A 22 kg servo motor stands upright in a robot's frame with its shaft pointing down, and drives the lift screw through belts underneath. Design the part that carries it.

Datum: the motor's axis, seen from above.
- Motor: 176 mm flange, 16 mm thick, with a 114.3 mm pilot 3 mm high and four M12 x 30 screws on a 200 mm circle at 45°. The screws come from above, and nobody can reach a nut below.
- Support: three 24 mm posts of equal height at (−112, 4), (112, 22) and (35, −112), each with an M12 bolt from above.
- The screw's axis is at (273, −146). At worst the belts pull that way with 1.2 kN, plus their tension.
- The motor must shift 8 mm along x to tension the belts.
- Annual need: 60.

The motor screws have no nuts, so the plate must hold their threads. Of each 30 mm, the flange takes 16, which leaves 14 mm. A 15 mm plate uses all of it without letting the screw stand out over the belts.

The shift for the belts can be in the motor's holes or the posts'. I slot the post holes, 13.5 mm wide with 8 mm of travel along x. The motor then stays centred in a close 114.4 mm pilot hole and moves with its plate. The screw lies 28° off that direction, so 8 mm of shift changes the distance between the shafts by about 7 mm.

The outline is wrapped tightly round the post holes at 22 mm radius and the motor's screws at 16 to 17 mm. That leaves at least 11 mm of metal beyond each slot's end. It is flat S235, laser-cut, and only the motor's seat is milled.

The model, in FreeCAD:

```python
"""Lift motor plate."""

import math
import FreeCAD as App
import Part
from FreeCAD import Vector

CLEAR = {3: 3.4, 4: 4.5, 5: 5.5, 6: 6.6, 8: 9, 10: 11, 12: 13.5, 16: 17.5}
BIG_FRAME = dict(flange=176, flange_t=16, pilot=114.3, pcd=200, screw=12, shaft=35, shaft_l=79, rotor=100, encoder=100)
MOTOR_PLATE_T = 15
TENSION = 8
LIFT_POSTS = [(-112, 4), (112, 22), (35, -112)]


def sin(angle):
    return math.sin(math.radians(angle))


def cos(angle):
    return math.cos(math.radians(angle))


def heading(way):
    return math.degrees(math.atan2(way.y, way.x))


def on_circle(pcd, count, start=0):
    """Points on a pitch circle: so many, evenly spaced, or at the angles given."""
    angles = [start + 360 * k / count for k in range(count)] if isinstance(count, int) else count
    return [(pcd / 2 * cos(a), pcd / 2 * sin(a)) for a in angles]


def tangent(a, b):
    """The outward direction of the line that touches two circles (x, y, r), going anticlockwise from a to b."""
    way = Vector(b[0] - a[0], b[1] - a[1], 0)
    return heading(way) - math.degrees(math.acos((a[2] - b[2]) / way.Length))


def touch(circle, angle):
    return Vector(circle[0] + circle[2] * cos(angle), circle[1] + circle[2] * sin(angle), 0)


def wrap(circles):
    """The outline of a string pulled anticlockwise round circles (x, y, r); r = 0 is a corner."""
    edges = []
    for k, here in enumerate(circles):
        after = circles[(k + 1) % len(circles)]
        comes, goes = tangent(circles[k - 1], here), tangent(here, after)
        if here[2]:
            edges.append(Part.Arc(touch(here, comes), touch(here, comes + (goes - comes) % 360 / 2), touch(here, goes)).toShape())
        edges.append(Part.LineSegment(touch(here, goes), touch(after, goes)).toShape())
    return Part.Face(Part.Wire(edges))


def holes(d, z0, z1, at=((0, 0),)):
    return [Part.makeCylinder(d / 2, abs(z1 - z0), Vector(x, y, min(z0, z1))) for x, y in at]


def slot_face(width, travel, at):
    x, y = at
    return wrap([(x - travel / 2, y, width / 2), (x + travel / 2, y, width / 2)])


def slots(width, travel, t, at):
    return [slot_face(width, travel, centre).extrude(Vector(0, 0, t)) for centre in at]


def motor_screws(servo):
    return on_circle(servo["pcd"], 4, 45)


edge = wrap([(35, -112, 22), (72, -72, 17), (112, 22, 22), (72, 72, 16), (-72, 72, 16), (-112, 4, 22), (-70, -70, 16)])
posts = LIFT_POSTS

part = edge.extrude(Vector(0, 0, MOTOR_PLATE_T))
part = part.cut(holes(BIG_FRAME["pilot"] + 0.1, 0, MOTOR_PLATE_T))
part = part.cut(holes(12, 0, MOTOR_PLATE_T, motor_screws(BIG_FRAME)))
part = part.cut(slots(CLEAR[12], TENSION, MOTOR_PLATE_T, posts))

result = part
Part.show(result)
```
